This part carries one motor of a quadcopter; four meet at the aircraft's centre at right angles. Distances run from that centre along the arm, then across it. Two flat plates grip the root out to about 55 mm, with M3 screws at (35, -3) and (50, -3.5). An M3 screw for the electronics also passes the root, at (18.0, 3.5) or (25.1, -3.5) depending on the corner, and stays in place when the arm is drawn out lengthwise. A strut is held by M3 screws at (154, 6.5) and (163, 6.5). The motor sits at 217 mm on four M3 screws on a 19 mm circle, at 45° to the arm; a 5.7 mm screw head turns in its middle, and its 37 mm bell turns above. Three 2.3 mm leads lie along the arm. Peak thrust is 27 N upwards. The same part must fit all corners, either way up. 8,000 are needed a year, as light as stiffness allows.

Thrust bends the arm upwards, so thickness counts most. I choose 6 mm 7075-T6 sheet, routed and anodised, 14 mm wide and 16 mm at the root. Four 30 x 7 mm slots under the leads save about 13 g. At the first slot, 27 N x 143 mm on 42 mm³ gives 92 MPa, far below yield; the motor rises about 4 mm.

The root ends in a right-angled point, so four fit together. Two open slots, 3.4 mm wide, run in from that point to the two possible places of the electronics screw. One shape thus serves every corner and slides out past the screw.

A lug widens one side to 11 mm from the axis for the strut's screws. This leaves 1.4 mm between those holes and the nearest slot, which is the tightest web. An 8 mm hole clears the turning screw head. Beyond the motor the arm runs to a pierced point about 30 mm from the shaft, so that it meets an obstacle before the bell does.

The model, in build123d:

```python
"""Arm."""

import math
from build123d import *

M3_CLEAR = 3.2
ARM_T = 6
MOTOR_R, ARM_W, ROOT_W, ROOT_L, GUARD_L = 217, 14, 16, 56, 32
MOTOR_PCD, SHAFT_HOLE_D = 19, 8  # motor face: 4 x M3 on a 19 mm circle
ROOT_SCREWS = [(35, -3), (50, -3.5)]  # through both plates, the inner one first
BRACE_SCREWS = [(154, 6.5), (163, 6.5)]
LUG_W, FORK_W = 11, 3.4
ARM_SLOTS, ARM_SLOT_FROM, ARM_SLOT_L, ARM_SLOT_W, ARM_RIB = 4, 70, 30, 7, 3  # under the motor leads; they lighten the aluminium arm
ROOT_SLOT_AT, ROOT_SLOT_L, ROOT_SLOT_W = (36, 3), 20, 5  # between the plates
BOARD_PITCH = 30.5
STACK_Y = 5


def outline(corners):
    """A face through corners (x, y, radius)."""
    with BuildSketch(mode=Mode.PRIVATE) as shape:
        with BuildLine():
            FilletPolyline([c[:2] for c in corners], radius=[c[2] for c in corners], close=True)
        make_face()
    face = shape.face()
    return face if face.normal_at().Z > 0 else -face


half, root = ARM_W / 2, ROOT_W / 2
lug_from, lug_to = BRACE_SCREWS[0][0] - 3.5, BRACE_SCREWS[1][0] + 3.5
inner = [(root + 0.2, root, 1), (ROOT_L, root, 20), (ROOT_L + 5, half, 20)]
lug = [(lug_from - 5, half, 5), (lug_from, LUG_W, 4), (lug_to, LUG_W, 4), (lug_to + 5, half, 5)]
pad = [(MOTOR_R - 17, half, 8), (MOTOR_R - 8, 13.8, 4.5), (MOTOR_R, 10, 4), (MOTOR_R + 7, 13.2, 6), (MOTOR_R + 21, 7.6, 30)]
with BuildPart() as arm:
    with BuildSketch():
        add(outline([(0.2, 0, 1), *inner, *lug, *pad, (MOTOR_R + GUARD_L, 0, 2.5), *[(x, -y, r) for x, y, r in reversed(inner + pad)]]))
        add(outline([(MOTOR_R + 12, -6.5, 1.6), (MOTOR_R + 27, 0, 2.6), (MOTOR_R + 12, 6.5, 1.6)]), mode=Mode.SUBTRACT)
        with Locations([(ARM_SLOT_FROM + ARM_SLOT_L / 2 + k * (ARM_SLOT_L + ARM_RIB), 0) for k in range(ARM_SLOTS)]):
            SlotOverall(ARM_SLOT_L, ARM_SLOT_W, mode=Mode.SUBTRACT)
        with Locations(ROOT_SLOT_AT):
            SlotOverall(ROOT_SLOT_L, ROOT_SLOT_W, mode=Mode.SUBTRACT)
        # One arm serves all corners: its root is forked round the front and the rear stack screw, and pulls out past them
        for way in (-1, 1):
            along, across = (BOARD_PITCH + way * STACK_Y) / math.sqrt(2), -way * STACK_Y / math.sqrt(2)
            with Locations((along / 2, across)):
                SlotCenterToCenter(along, FORK_W, mode=Mode.SUBTRACT)
    extrude(amount=ARM_T)
    with Locations(*ROOT_SCREWS, *BRACE_SCREWS):
        Hole(M3_CLEAR / 2)
    with Locations((MOTOR_R, 0)):
        Hole(SHAFT_HOLE_D / 2)
        with PolarLocations(MOTOR_PCD / 2, 4, 45):
            Hole(M3_CLEAR / 2)

result = arm.part
```
